Fingers must not reach a belt wheel that runs in the open slot of a robot's turret. Two flat side plates cover its faces; this part closes the guard's rear edge between them.

- Datum: the wheel's axis.
- The belt's back runs at 116 mm radius. It leaves the wheel 31° below the rear horizontal and goes straight to a pinion 42 mm forward and 236 mm down.
- Cover from at least 10° in front of the top, round the rear, then at least 150 mm along the straight run.
- The side plates are 2 mm aluminium, 46 mm apart over their outsides, and will be permanently joined to this part.
- A hood on the moving crank sweeps past at 127 mm from the axis, and 11 mm outside the belt's back along the straight run.
- It stands still and carries only the push of a hand.
- 150 a year.

Only 11 mm separates the belt's back from the sweeping hood, so the guard has to be thin sheet. A 2 mm strip at 122 mm inner radius leaves 6 mm to the belt and 3 mm to the hood.

The strip is laser-cut from 5052, which rolls and welds well. It is rolled over 136° of arc, starting 15° in front of the top. From there it runs on as a straight tail 160 mm long, parallel to the belt. Its developed length is about 292 + 160 = 452 mm.

At 46 mm wide it ends flush with the outsides of the side plates, whose edges fit inside the curve. They hold the strip to its radius while it is welded, so rolling needs no great accuracy.

It is powder-coated after welding; coating it earlier would burn off at the seams.

CAD program (FreeCAD, mm):

```python
"""Guard band. x points forward and y up; the wheel's axis runs along z through x = -55, y = 604."""

import math
import FreeCAD as App
import Part
from FreeCAD import Vector


def polar(radius, angle, centre=(0, 0)):
    return centre[0] + radius * math.cos(math.radians(angle)), centre[1] + radius * math.sin(math.radians(angle))


def heading(a, b):
    return math.degrees(math.atan2(b[1] - a[1], b[0] - a[0]))


BELT_PITCH = 8
LIFT_PIVOT = (-55, 604)
COUNTERSHAFT = (-13, 367.5)
LIFT_TEETH = 90
PINION_TEETH = 22
GUARD_R, GUARD_T, GUARD_HALF, GUARD_START, GUARD_TAIL = 122, 2, 23, 75, 160


def pitch_radius(pitch, teeth):
    return pitch * teeth / (2 * math.pi)


big, small = pitch_radius(BELT_PITCH, LIFT_TEETH), pitch_radius(BELT_PITCH, PINION_TEETH)
span = math.dist(LIFT_PIVOT, COUNTERSHAFT)
GUARD_END = heading(LIFT_PIVOT, COUNTERSHAFT) + 270 + math.degrees(math.asin((big - small) / span))
GUARD_CORNER = polar(GUARD_TAIL, GUARD_END + 90, polar(GUARD_R, GUARD_END, LIFT_PIVOT))

inner, outer = (
    [Vector(*polar(r, a, LIFT_PIVOT), -GUARD_HALF) for a in (GUARD_START, 150, GUARD_END)]
    for r in (GUARD_R, GUARD_R + GUARD_T)
)
corner = Vector(*GUARD_CORNER, -GUARD_HALF)
outer_corner = Vector(*polar(GUARD_T, GUARD_END, GUARD_CORNER), -GUARD_HALF)

profile = Part.Wire([
    Part.Arc(*inner).toShape(),
    Part.LineSegment(inner[2], corner).toShape(),
    Part.LineSegment(corner, outer_corner).toShape(),
    Part.LineSegment(outer_corner, outer[2]).toShape(),
    Part.Arc(*outer[::-1]).toShape(),
    Part.LineSegment(outer[0], inner[0]).toShape(),
])
band = Part.Face(profile).extrude(Vector(0, 0, 2 * GUARD_HALF))

result = band
Part.show(result)
```
